This shaft carries the drive of a pool cleaner out of its dry motor box into chlorinated water, at 52 rpm both ways and up to 3.75 N·m. Measured from its inner end, it meets an 8 mm gearmotor shaft that reaches 10 mm in and has a 3 × 14 mm cross pin at 2.5 mm; two 6902 bearings (15 × 28 × 7) at 6–13 and 18–25 mm; a lip seal for a 12 mm shaft at 25–32 mm; and a belt pulley with flanges, 26.5 mm long in all, from 35 mm outward, bored 10 mm with two flats 7.5 mm apart and held by an M5 screw. A jammed belt pulls sideways with 196 N at 54.5 mm. Build 20,000 a year.

Chlorinated water on a sealing surface calls for stainless 316, turned from bar, with flats and slot milled and the journals and seal land ground.

Diameters fall outward: 15 mm for the bearings, 12 mm under the seal, 10 mm for the pulley. Both the outer bearing and the seal therefore slide on without touching their neighbour's surface, and a 2.5 mm cone leads the seal's lips up to the land. A 17.5 mm collar from 13 to 18 mm spaces the bearings; reliefs beside it let the grinding wheel run out.

The inner end has an 8.8 mm socket and a 3.8 mm slot for the cross pin. The 0.4 mm of play all round passes torque but keeps belt pull off the gearbox.

The weakest section is where the flats begin: 196 × 19.5 = 3,820 N·mm on 76 mm³ gives 50 MPa in bending, or about 70 MPa together with the torque, a third of the yield strength. The M5 thread is 10 mm deep.

The model, in build123d:

```python
"""Output shaft. z = 0 is its inner end, where a slot takes the gearmotor's cross pin. The seal's land is smaller than the bearings' bore, and a cone leads the lips on to it."""

import math
from build123d import *

PULLEY_X = 151
PULLEY_FACE = 11
PULLEY_FLANGE_T = 1.5
PULLEY_L = 2 * PULLEY_FACE + PULLEY_FLANGE_T
PULLEY_END = PULLEY_X + PULLEY_L + 2 * PULLEY_FLANGE_T
SEAL_LEAD = 2.5
DRIVE_BEARING, DRIVE_SEAL, DRIVE_BEARING_X, DRIVE_SEAL_X = (15, 28, 7), (12, 28, 7), (122, 134), 141  # 6902, DIN 3760; a jam puts 740 N on the outer one, a third of its static rating
SHAFT_X, SHAFT_D, SHAFT_COLLAR_D, SHAFT_SEAT_D, SHAFT_FLAT, SHAFT_FLATS = 116, DRIVE_BEARING[0], 17.5, 10, 3.75, 2
SHAFT_L = PULLEY_END - SHAFT_X
SHAFT_SOCKET = (8.8, 12)
SHAFT_SLOT = (3.8, 5)
SHAFT_RELIEF = (14.6, 1.5)
SHAFT_CHAMFER = 0.5
SHAFT_THREAD, SHAFT_TAP_DRILL = (5, 10, 15), 4.2  # M5: size, tapped and drilled depth
UP = (Align.CENTER, Align.CENTER, Align.MIN)
SIDES = (-1, 1)


def tan(angle):
    return math.tan(math.radians(angle))


def outline(plane, points):
    with BuildSketch(plane) as sketch:
        Polygon(*points, align=None)
    return sketch.sketch


def spin(*points, mode=Mode.ADD):
    """Revolves an outline of (radius, z) about Z."""
    revolve(outline(Plane.XZ, points), Axis.Z, mode=mode)


SHAFT_COLLAR = DRIVE_BEARING_X[0] + DRIVE_BEARING[2] - SHAFT_X, DRIVE_BEARING_X[1] - SHAFT_X
SHAFT_LAND, SHAFT_STEP = DRIVE_SEAL_X - SHAFT_X, PULLEY_X - SHAFT_X

r, land, seat, collar, c = SHAFT_D / 2, DRIVE_SEAL[0] / 2, SHAFT_SEAT_D / 2, SHAFT_COLLAR_D / 2, SHAFT_CHAMFER
with BuildPart() as shaft:
    spin((0, 0), (r - c, 0), (r, c), (r, SHAFT_COLLAR[0]), (collar, SHAFT_COLLAR[0]), (collar, SHAFT_COLLAR[1]), (r, SHAFT_COLLAR[1]),
         (r, SHAFT_LAND - c), (r - c, SHAFT_LAND), (land, SHAFT_LAND), (land, SHAFT_STEP - SEAL_LEAD), (seat, SHAFT_STEP), (seat, SHAFT_L - c), (seat - c, SHAFT_L), (0, SHAFT_L))
    for z, way in zip(SHAFT_COLLAR, SIDES):  # reliefs for the grinding wheel
        spin((SHAFT_RELIEF[0] / 2, z), (r, z), (r, z + way * SHAFT_RELIEF[1]), (SHAFT_RELIEF[0] / 2, z + way * SHAFT_RELIEF[1]), mode=Mode.SUBTRACT)
    spin((0, 0), (SHAFT_SOCKET[0] / 2, 0), (SHAFT_SOCKET[0] / 2, SHAFT_SOCKET[1]), (0, SHAFT_SOCKET[1] + SHAFT_SOCKET[0] / 2 / tan(70)), mode=Mode.SUBTRACT)
    Box(SHAFT_SLOT[0], 2 * SHAFT_D, SHAFT_SLOT[1], align=UP, mode=Mode.SUBTRACT)
    with Locations((0, 0, SHAFT_STEP)), PolarLocations(SHAFT_FLAT, SHAFT_FLATS):
        Box(SHAFT_D, SHAFT_D, SHAFT_L, align=(Align.MIN, Align.CENTER, Align.MIN), mode=Mode.SUBTRACT)
    (thread, tapped, drilled), core = SHAFT_THREAD, SHAFT_TAP_DRILL / 2
    spin((0, SHAFT_L), (0, SHAFT_L - drilled - core / tan(70)), (core, SHAFT_L - drilled), (core, SHAFT_L - tapped), (thread / 2, SHAFT_L - tapped), (thread / 2, SHAFT_L), mode=Mode.SUBTRACT)

result = shaft.part
```
